Link between the roll and bend joints of a 210 kg-payload robot's wrist. Datum: the wrist centre, x forward, y along the bend axis.

- Roll reducer, face at x −263: pilot Ø120 × 4, twelve M10 on Ø180, one 10 mm clocking pin at radius 90.
- Nested drive shafts along x: bearing Ø90 × 18, front face at x −48. A Ø90 sleeve behind it has a Ø116 flange seated at x −243, with four M5 on Ø104.
- Bend reducer, face at y −62: pilot Ø84 × 4, sixteen M10 on Ø108 at 19° steps, centred on +x; 10 mm pins at ±165°.
- Cross shaft along y: bearing Ø62 × 14 from y 38, then a Ø62 × 7 seal.
- Bevel gears of 80 mm mesh at the centre, in grease.
- The next link swings ±125°, 65 mm off in y and 72 mm from the bend axis.
- Peaks: 4.0 kN m bend, 4.2 roll. 3,000 a year.

The part is two hollow cylinders that cross, with gears where they meet. Ductile iron, cast in sand, forms both rooms with cores, and the seats are then bored.

The head is 124 mm wide and about 69 in radius, 3 mm clear of the next link on each side. Its 84 mm bore centres the bend reducer and lets the 80 mm bevel in. Sixteen M10 hold 16 × 48 × 0.12 × 0.054 = 5.0 kN m by friction, over the peak of 4.0. The gap in the ring, where the neck leaves no room for screws, takes the two pins.

The neck is 114 mm outside and bored 90, a 12 mm wall. At 4.0 kN m it bends at 4,000,000 / 88,900 = 45 MPa. A shoulder at x −48 stops the shaft bearing.

The rear flange is 215 across and 40 thick. Rear face, pilot and neck bore are turned in one holding, so that shafts and roll axis agree. A circlip groove keeps the cross shaft's bearing in, and an M6 port lets old grease out.

The part in FreeCAD (millimetres):

```python
"""Wrist body."""

import math
import FreeCAD as App
import Part
from FreeCAD import Vector

FOREARM_LENGTH = 1280
STOCK = 3  # on the machined faces of castings
CENTRE = [(0, 0)]
PITCH = {3: 0.5, 4: 0.7, 5: 0.8, 6: 1, 8: 1.25, 10: 1.5, 12: 1.75, 16: 2, 20: 2.5, 24: 3}
CLEAR = {3: 3.4, 4: 4.5, 5: 5.5, 6: 6.6, 8: 9, 10: 11, 12: 13.5, 16: 17.5, 20: 22}
DRILL_POINT = 118
CIRCLIPS = {25: (23.9, 1.3, 30, 1.2), 35: (33, 1.6, 41, 1.5), 55: (52, 2.15, 62, 2), 60: (57, 2.15, 68, 2), 62: (65, 2.15, 54, 2)}  # DIN 471 and 472: the groove's diameter and width, the clip's other diameter and thickness
WAYS = {"+X": (1, 0, 0), "-X": (-1, 0, 0), "+Y": (0, 1, 0), "-Y": (0, -1, 0), "+Z": (0, 0, 1), "-Z": (0, 0, -1)}


def spot(way, level, point=(0, 0)):
    """A point of a face: its two coordinates in the order x, y, z, with the level in the place of the face's own axis."""
    a, b = point
    return {"X": Vector(level, a, b), "Y": Vector(a, level, b), "Z": Vector(a, b, level)}[way[1]]


def polar(radius, angle, centre=(0, 0)):
    return centre[0] + radius * math.cos(math.radians(angle)), centre[1] + radius * math.sin(math.radians(angle))


def bolt_circle(d, count, start=0, centre=(0, 0)):
    return [polar(d / 2, start + 360 * k / count, centre) for k in range(count)]


def turned(profile, way="+Z"):
    """Revolves a profile of (diameter, z). A third size rounds that corner."""
    axis = Vector(*WAYS[way])
    across = Vector(0, 1, 0) if way[1] == "X" else Vector(1, 0, 0)
    points = [across * (p[0] / 2) + axis * p[1] for p in profile]
    corners = []
    for k, (given, here) in enumerate(zip(profile, points)):
        if len(given) > 2:
            radius = given[2]
            before = (points[k - 1] - here).normalize()
            after = (points[(k + 1) % len(points)] - here).normalize()
            half = before.getAngle(after) / 2
            inward = (before + after).normalize()
            reach = radius / math.tan(half)
            corners.append([here + before * reach, here + inward * (radius / math.sin(half) - radius), here + after * reach])
        else:
            corners.append([here])
    edges = []
    for corner, following in zip(corners, corners[1:] + corners[:1]):
        if len(corner) > 1:
            edges.append(Part.Arc(*corner).toShape())
        edges.append(Part.LineSegment(corner[-1], following[0]).toShape())
    return Part.Face(Part.Wire(edges)).revolve(Vector(0, 0, 0), axis, 360)


def holes(way, level, points, d, depth, kind="drill", drilled=0):
    """Like holes from a face that looks along `way` at `level`. A tapped hole is drilled three pitches deeper, or to `drilled`."""
    size = {"drill": d, "ream": d - 0.2, "tap": d - PITCH.get(d, 0)}[kind]
    deep = drilled or depth + (3 * PITCH[d] if kind == "tap" else 0)
    step = [(size, -depth)] * (size < d) + [(size, -deep)] * (deep > depth)
    hollow = turned([(0, 0), (d, 0), (d, -depth), *step, (0, -deep - size / 2 / math.tan(math.radians(DRILL_POINT / 2)))], way)
    return [hollow.translated(spot(way, level, p)) for p in points]


def seat(way, level, points, d, rise, cored=0, lead=0):
    """A round seat or spot face with its floor at `level` and a wall `rise` high. `cored` is open already; `lead` chamfers the mouth."""
    mouth = [(d, rise - lead), (d + 2 * lead, rise)] if lead else [(d, rise)]
    hollow = turned([(cored, 0), (d, 0), *mouth, (cored, rise)], way)
    return [hollow.translated(spot(way, level, p)) for p in points]


J4_REDUCER_OUTPUT = 63
BEARINGS = {"6005": (25, 47, 12), "6006": (30, 55, 13), "6007": (35, 62, 14), "6011": (55, 90, 18), "6012": (60, 95, 18), "6824": (120, 150, 16),
            "6904": (20, 37, 9), "6905": (25, 42, 9), "6909": (45, 68, 12), "6911": (55, 80, 13), "6912": (60, 85, 13)}
FOREARM_FRONT = 954
WRIST_REAR = FOREARM_FRONT + J4_REDUCER_OUTPUT - FOREARM_LENGTH
WRIST_FLANGE_H, WRIST_PILOT, WRIST_POINTS = 40, 120, bolt_circle(180, 12)
WRIST_SHOULDER = WRIST_REAR + WRIST_FLANGE_H
HEAD_R, HEAD_HALF, HEAD_BORE, HEAD_CIRCLE = 68, 62, 84, 108
HEAD_POINTS = [polar(HEAD_CIRCLE / 2, 19 * (k - 7.5)) for k in range(16)]
HEAD_DOWELS = [polar(HEAD_CIRCLE / 2, angle) for angle in (-165, 165)]
CROSS_SHAFTS = [(0, 0), (112, 0)]
CROSS_BEARING_Y = 38
NECK_BORE, NECK_SEAT, NECK_WAY, SLEEVE_SEAT = BEARINGS["6011"][1], -48, 83, WRIST_REAR + 20
WRIST_OUTSIDE = [(0, WRIST_REAR - STOCK), (215, WRIST_REAR - STOCK), (215, WRIST_SHOULDER + 1.5), (128, WRIST_SHOULDER + 6, 14), (114, -130, 300), (114, -30), (0, -30)]
HEAD_OUTSIDE = [(0, -HEAD_HALF - STOCK), (2 * HEAD_R - 2, -HEAD_HALF - STOCK), (2 * HEAD_R + 2, 0), (2 * HEAD_R - 2, HEAD_HALF + STOCK, 8), (0, HEAD_HALF + STOCK)]
WRIST_CORED = [(0, WRIST_REAR - STOCK), (84, WRIST_REAR - STOCK), (84, -56), (77, -52), (77, -37), (57, -27), (57, -20), (0, -20)]
HEAD_CORED = [(0, -HEAD_HALF - STOCK), (79, -HEAD_HALF - STOCK), (77, 27), (0, 27)]
WRIST_TAIL = [seat("-X", WRIST_REAR, CENTRE, 230, STOCK, 60), seat("+X", WRIST_SHOULDER, CENTRE, 230, 6, 158)]
NECK_BORED = [(0, WRIST_REAR), (WRIST_PILOT + 2, WRIST_REAR), (WRIST_PILOT, WRIST_REAR + 1), (WRIST_PILOT, SLEEVE_SEAT), (NECK_BORE + 2, SLEEVE_SEAT), (NECK_BORE, SLEEVE_SEAT + 1),
              (NECK_BORE, NECK_SEAT), (NECK_WAY, NECK_SEAT), (NECK_WAY, -35), (63, -25), (0, -25)]
WRIST_HOLES = holes("+X", WRIST_SHOULDER, WRIST_POINTS, CLEAR[10], WRIST_FLANGE_H + 1)
WRIST_DOWEL = holes("-X", WRIST_REAR, [polar(90, 15)], 10, 12, "ream")
SLEEVE_TAPS = holes("-X", SLEEVE_SEAT, bolt_circle(104, 4, 45), 5, 11, "tap")


def cross_bearing_seat(point, mouth):
    """The bore of a cross shaft's locating bearing, with the way for its bevel teeth."""
    return [seat("+Y", CROSS_BEARING_Y, [point], BEARINGS["6007"][1], mouth - CROSS_BEARING_Y, 0, 0.5), seat("+Y", 19, [point], 57, CROSS_BEARING_Y - 19)]


def circlip_groove(point):
    _, outside, width = BEARINGS["6007"]
    return seat("+Y", CROSS_BEARING_Y + width, [point], *CIRCLIPS[outside][:2])


HEAD_NEAR = [seat("-Y", -HEAD_HALF, CENTRE, 150, STOCK, 60), seat("-Y", 30, CENTRE, HEAD_BORE, 30 + HEAD_HALF, 0, 1),
             holes("-Y", -HEAD_HALF, HEAD_POINTS, 10, 18, "tap", 21), holes("-Y", -HEAD_HALF, HEAD_DOWELS, 10, 10.5, "ream", 11.5)]
HEAD_OUTLET = holes("-Z", -HEAD_R - 1, [(0, -10)], 6, 10, "tap", 32)  # lets the old grease out of the gear room
HEAD_FAR = [seat("+Y", HEAD_HALF, CENTRE, 150, STOCK), *cross_bearing_seat(CROSS_SHAFTS[0], HEAD_HALF)]


def wrist_casting():
    casting = turned(WRIST_OUTSIDE, "+X").fuse(turned(HEAD_OUTSIDE, "+Y")).removeSplitter()
    casting = casting.cut(turned(WRIST_CORED, "+X"))
    return casting.cut(turned(HEAD_CORED, "+Y"))


body = wrist_casting().cut(turned(NECK_BORED, "+X"))
for feature in [*WRIST_TAIL, *HEAD_NEAR, *HEAD_FAR, circlip_groove(CROSS_SHAFTS[0]), WRIST_HOLES, WRIST_DOWEL, SLEEVE_TAPS, HEAD_OUTLET]:
    body = body.cut(feature)

result = body.removeSplitter()
Part.show(result)
```
